This lever turns a spectrophotometer's grating spindle through 26.8 degrees and carries three colour filters through the lamp's beam, 3,000 a year. It lies on a hub round the 5.98 mm spindle; seen from above, with angles anticlockwise from the line to its follower, the hub's M3 threads stand at 67.1, 187.1 and 307.1 degrees on a 19 mm circle. The follower is a 4 mm steel pin 55 mm from the axis, touching a cam 4 to 7 mm below the hub's top face, a spring of up to 8 N hooks in 23 mm along that line and 9 mm to its left, and a dial turns 7 mm above the hub's face, while the glasses, each 20 x 18 x 2 mm, stand side by side 83 mm from the axis at -47 degrees, centred on an 8 mm beam 45 mm below the hub's face, with no unfiltered light between them.

The follower works just below the hub's face, but the filters belong 45 mm lower. A single 2 mm steel sheet does both: it is laser-cut flat, and one strip, 14 mm wide, is bent down at 83 mm to end in the filter frame. It is blackened, as it stands in the lamp's light.

The frame measures 64 x 22 mm and has three windows of 18 x 12 mm. The 2 mm bars between them cover the seams of the glasses, and 3 mm above and below each window gives room for glue.

Length and angle decide the wavelength, so the holes that set them are made in one jig: the 6 mm bore, the 3.97 mm press hole for the pin at 55 mm, and one screw hole of 3.2 mm. The close hole holds the angle within 0.1 / 9.5 = 0.6 degrees, left for alignment; the other two are 3.4 mm. A side tab takes the spring.

The model, in build123d:

```python
"""Arm. The spindle's axis is z, and the follower lies along +x. Heights count from the table under the instrument: the hub's top face is at z = 110, the beam at z = 65."""

from math import asin, atan2, cos, degrees, radians, sin, tan
from build123d import *

def slope(angle):
    return tan(radians(angle))


def polar(radius, angle, z=0):
    return Vector(radius * cos(radians(angle)), radius * sin(radians(angle)), z)


def heading(v):
    return degrees(atan2(v.Y, v.X))


def aim(at, way, x_dir=None):
    """A place whose z points along way."""
    return Plane(origin=at, x_dir=x_dir, z_dir=way).location


CUT = Mode.SUBTRACT
RIGHT, BACK, UP = Vector(1, 0, 0), Vector(0, 1, 0), Vector(0, 0, 1)
M3_CLOSE = 3.2
M3_CLEAR = 3.4
THICK = 2
KNOB = Vector(86, 117)
BEAM_Y, BEAM_Z, LAMP_X = 102, 65, 115
GRATING_GAP = 70
HALF_ANGLE = 15
GROOVE_NM = 1e6 / 1200
NM_LOW = 350
NM_SET = 550
CROSS = Vector(LAMP_X, BEAM_Y)
SPAN = polar(GRATING_GAP, 2 * HALF_ANGLE)
PIVOT = CROSS + Vector(SPAN.Y, SPAN.Y)
SHAFT_D = 6
CAM_Z = 103
CAM_T = 3
HUB_D = 26
HUB_T = 11
HUB_PCD = 19
PIVOT_Z = 99
DIAL_Z = CAM_Z + CAM_T + HUB_T
ARM_Z = PIVOT_Z + HUB_T
ARM_L = 55
ARM_START = 22
PIN_HOLE = 3.97
FLAG_ANGLE, FLAG_R, FILTER_SIZE = -47, 83, (20, 18, 2)
SPRING_EYE = Vector(23, 9)
HUB_HOLES = [polar(HUB_PCD / 2, a) for a in (60, 180, 300)]


def grating_angle(nm):
    return degrees(asin(nm / (2 * GROOVE_NM * cos(radians(HALF_ANGLE)))))


def arm_angle(nm):
    return heading(KNOB - PIVOT) - ARM_START - grating_angle(nm) + grating_angle(NM_LOW)


ARM = Pos(PIVOT) * Rot(0, 0, arm_angle(NM_SET))
GRATING = Pos(PIVOT) * Rot(0, 0, heading(CROSS - PIVOT) - grating_angle(NM_SET))
ARM_HUB = GRATING * Pos(0, 0, PIVOT_Z) * Rot(0, 0, 90)
ARM_HOLES = [(ARM.inverse() * ARM_HUB * Pos(h - UP * PIVOT_Z)).position for h in HUB_HOLES]


def block(x, y, length, width, z0, z1, draft=0.0, radius=0.0):
    """A block of this size at z0 that narrows by draft toward z1."""
    if draft < 0:
        more = abs(z1 - z0) * slope(-draft)
        return block(x, y, length + 2 * more, width + 2 * more, z1, z0, -draft, radius and radius + more)
    with BuildPart() as part:
        with BuildSketch(Plane((x, y, z0), RIGHT, UP * (z1 - z0))):
            if radius:
                RectangleRounded(length, width, radius)
            else:
                Rectangle(length, width)
        extrude(amount=abs(z1 - z0), taper=draft)
    return part.part


def peg(d, z0, z1, draft=0.0):
    """A round peg on the z axis, d across at z0, that narrows by draft toward z1."""
    return turned((0, z0), (d / 2, z0), (d / 2 - abs(z1 - z0) * slope(draft), z1), (0, z1))


def outline(*corners):
    """A face through corners (u, v) or (u, v, radius)."""
    with BuildSketch() as sketch:
        with BuildLine():
            Polyline([c[:2] for c in corners], close=True)
        make_face()
        for u, v, radius in (c for c in corners if len(c) == 3):
            fillet(sketch.vertices().sort_by_distance((u, v, 0))[0], radius)
    return sketch.sketch


def turned(*corners):
    """A solid of revolution through corners (r, z)."""
    with BuildPart() as part:
        with BuildSketch(Plane.XZ):
            add(outline(*corners))
        revolve(axis=Axis.Z)
    return part.part


def prism(plane, width, *corners):
    """An outline on a plane, drawn out evenly to both sides."""
    with BuildPart() as part:
        with BuildSketch(plane):
            add(outline(*corners))
        extrude(amount=width / 2, both=True)
    return part.part


def angle(plane, width, u, v, foot, leg, t=THICK):
    """A strip bent once: its outer corner at (u, v), foot along u and leg along v, both signed."""
    a, b = t * foot / abs(foot), t * leg / abs(leg)
    return prism(plane, width, (u, v, 2 * t), (u + foot, v), (u + foot, v + b), (u + a, v + b, t), (u + a, v + leg), (u, v + leg))


FLAG = Rot(0, 0, FLAG_ANGLE) * aim((FLAG_R, 0, BEAM_Z), RIGHT, BACK)
reamed = True

with BuildPart() as part:
    with BuildSketch(Plane.XY.offset(ARM_Z)):
        Circle(HUB_D / 2 + 1)
        with Locations((ARM_L / 2, 0)):
            SlotCenterToCenter(ARM_L, 12)
        with Locations((SPRING_EYE.X, SPRING_EYE.Y / 2)):
            SlotCenterToCenter(SPRING_EYE.Y, 7, rotation=90)
    extrude(amount=THICK)
    with Locations(Rot(0, 0, FLAG_ANGLE)):  # the flag carries the filters through the lamp's beam
        add(angle(Plane.XZ, 14, FLAG_R, ARM_Z + THICK, -FLAG_R, BEAM_Z - ARM_Z))
    with BuildSketch(Plane(FLAG)):
        RectangleRounded(3 * FILTER_SIZE[0] + 4, FILTER_SIZE[1] + 4, 2)
    extrude(amount=-THICK)
    with Locations(FLAG), GridLocations(FILTER_SIZE[0], 0, 3, 1):  # bars between the windows mask the glasses' seams
        add(block(0, 0, FILTER_SIZE[0] - THICK, FILTER_SIZE[1] - 6, 0, -THICK, 0, 1), mode=CUT)
    with Locations(ARM_HOLES[1:]):
        add(peg(M3_CLEAR, ARM_Z, DIAL_Z), mode=CUT)
    with Locations(SPRING_EYE):
        add(peg(2.5, ARM_Z, DIAL_Z), mode=CUT)
    if reamed:
        for centre, d in (((0, 0), SHAFT_D), ((ARM_L, 0), PIN_HOLE), (ARM_HOLES[0], M3_CLOSE)):  # one jig sets the arm's length and angle
            add(Pos(centre) * peg(d, ARM_Z, DIAL_Z), mode=CUT)

result = part.part
```
